A quadcopter's battery, up to 67 x 31 mm and 125 g, is strapped on a flat laminate plate. Something is needed between them so that it neither slides nor rests on the screw heads.

Datum: centre line, y forward, from midway between the motors. The pack lies between y = -53.5 and 16.5. Two screw heads under it, at (±12.8, -25.6), are 3.5 mm across and stand 1.1 mm above the plate. The strap's rails stand outside x = ±16.6. The plate has three hexagonal recesses on the centre line, at y = -10.3 (17 mm over the flats), -27.8 and -40 (7 mm each), which are to stay open.

The strap pulls down with 60 N on each side, and the pack may push back with 15 N. Outdoor use, sun and dust. 5,000 a year.

Grip and weather point to rubber. EPDM stands sun and ozone, and self-adhesive sheet needs no further fixing.

Thickness is set by the screw heads: 1.5 mm lifts the pack 0.4 mm clear of them. The pad has about 600 mm² of area, so 120 N presses it with 0.2 MPa, which squeezes it by about a tenth of a millimetre. At a friction of 0.5 the strap's 120 N holds 60 N, four times the 15 N push.

The outline is 26 mm wide in front, from y = -3.4 to -18.3, and narrows to 15.6 mm behind. It thereby passes each screw head with about 3 mm to spare. Three hexagonal holes match the plate's recesses. Every edge is a plain cut with 0.8 mm corners, so one steel-rule die cuts the whole pad in a single stroke.

The part in build123d (millimetres):

```python
"""Battery pad."""

from build123d import *

HEXAGONS = [(-10.3, 17), (-27.8, 7), (-40, 7)]  # y and width over the flats; through the pad, pockets in the top plate
PAD_T, PAD_R = 1.5, 0.8
PAD_EDGE = [(0, 4), (13, -3.4), (13, -18.3), (7.8, -21.3), (7.8, -44.3), (0, -48.8)]


def both_sides(half):
    """A closed outline from its right half."""
    return half + [(-x, y) for x, y in reversed(half) if x]


def rounded(points, radius):
    with BuildSketch() as sketch:
        Polygon(*points, align=None)
        if radius:
            fillet(sketch.vertices(), radius)
    return sketch.sketch


def hexagon(flats, radius):
    with BuildSketch() as sketch:
        RegularPolygon(flats / 2, 6, major_radius=False, rotation=30)
        fillet(sketch.vertices(), radius)
    return sketch.sketch


with BuildPart() as pad:
    with BuildSketch():
        add(rounded(both_sides(PAD_EDGE), PAD_R))
        for y, flats in HEXAGONS:
            with Locations((0, y)):
                add(hexagon(flats, PAD_R), mode=Mode.SUBTRACT)
    extrude(amount=PAD_T)

result = pad.part
```
